- Round trim on the chest of a small toy robot. It covers the loudspeaker and lets its sound out.
- Datum: centre of the seat's front face; forward is positive.
- It sits in a round recess 19.6 mm across. The ring around it stands 1.9 mm forward.
- The seat is 1.2 mm thick, with a sound opening 11.8 mm across in the middle. Three 1.8 mm holes lie on a 7.7 mm radius, one at the top and the others 120 degrees apart.
- Behind the seat, 1 mm is free before the 20 mm, 0.5 W speaker. Nothing may touch its cone.
- Children poke it with their fingers.
- It is an accent in metallic red and must not rattle.
- 200,000 a year.

The grille has to look good, pass sound and stay tight in a shallow seat. I mould it in ABS, which sprays well in metallic red, and let three 1.6 mm pegs hold it. Their ends are staked to heads 2.4 mm across and 0.5 mm high, which fits in the 1 mm behind the seat; screws would not.

The disc is 19.4 mm across, 0.1 mm clear all round. Its front is domed, with three fields sunk 0.3 mm under the outer band and three raised spokes, 3 mm wide. The pegs stand under the spokes, outside the sound opening.

The back is hollowed over the 11.8 mm opening. This leaves a wall of about 1.15 mm in the fields and gives the sound room to spread to the holes: one of 1.7 mm in the middle and six of 1.5 mm on a 4.4 mm radius. Together they open about 13 mm².

CAD program (build123d, mm):

```python
"""Chest grille."""

import math
from build123d import *

GRILLE_R = 9.7
GRILLE_RIM = 1.1
GRILLE_DOME = 2.3
GRILLE_BAND_R, SPOKE_W, SPOKE_H, HOLE_CIRCLE, HOLE_D = 7.4, 3.0, 0.45, 4.4, 1.5
SEAT_T, SOUND_R, GRILLE_PEG_R = 1.2, 5.9, 7.7
PEG_D = 1.6
STAKE_D = 2.4
STAKE_H = 0.5
BELOW = (Align.CENTER, Align.CENTER, Align.MAX)


def polar(radius, degrees):
    return radius * math.cos(math.radians(degrees)), radius * math.sin(math.radians(degrees))


def grille_pegs():
    return [polar(GRILLE_PEG_R, 90 + 120 * k) for k in range(3)]


def peg(length, staked):
    """A peg that hangs from z = 0, with its head as staked, or straight with the same volume."""
    with BuildPart() as part:
        Cylinder(PEG_D / 2, length + (0 if staked else STAKE_H * (STAKE_D / PEG_D) ** 2), align=BELOW)
        if staked:
            with Locations((0, 0, -length)):
                Cylinder(STAKE_D / 2, STAKE_H, align=BELOW)
    return part.part


def dome(radius, rim, apex, bottom=0.0):
    with BuildPart() as part:
        with BuildSketch(Plane.XZ):
            with BuildLine():
                crown = TangentArc((0, apex), (radius, rim), tangent=(1, 0))
                Polyline(crown @ 1, (radius, bottom), (0, bottom), crown @ 0)
            make_face()
        revolve(axis=Axis.Z)
    return part.part


staked = True

with BuildPart() as spokes:
    with BuildSketch(Plane.XY.offset(0.5)):
        with PolarLocations(GRILLE_R / 2, 3, start_angle=90):
            Rectangle(GRILLE_R + 1, SPOKE_W)
    extrude(amount=4)
    add(dome(GRILLE_R - 0.05, GRILLE_RIM + SPOKE_H, GRILLE_DOME + SPOKE_H), mode=Mode.INTERSECT)
with BuildPart() as part:
    add(dome(GRILLE_R, GRILLE_RIM + 0.2, GRILLE_DOME + 0.2))
    # the three fields lie a step under the outer band
    add(Solid.make_cylinder(GRILLE_BAND_R, 5) - dome(GRILLE_R, GRILLE_RIM - 0.1, GRILLE_DOME - 0.1, -1), mode=Mode.SUBTRACT)
    add(spokes.part)
    add(dome(SOUND_R, 0.6, GRILLE_DOME - 1.25, -1), mode=Mode.SUBTRACT)
    with BuildSketch():
        Circle(HOLE_D / 2 + 0.1)
        with PolarLocations(HOLE_CIRCLE, 6, start_angle=90):
            Circle(HOLE_D / 2)
    extrude(amount=5, mode=Mode.SUBTRACT)
    with Locations(*grille_pegs()):
        add(peg(SEAT_T, staked))

result = part.part
```
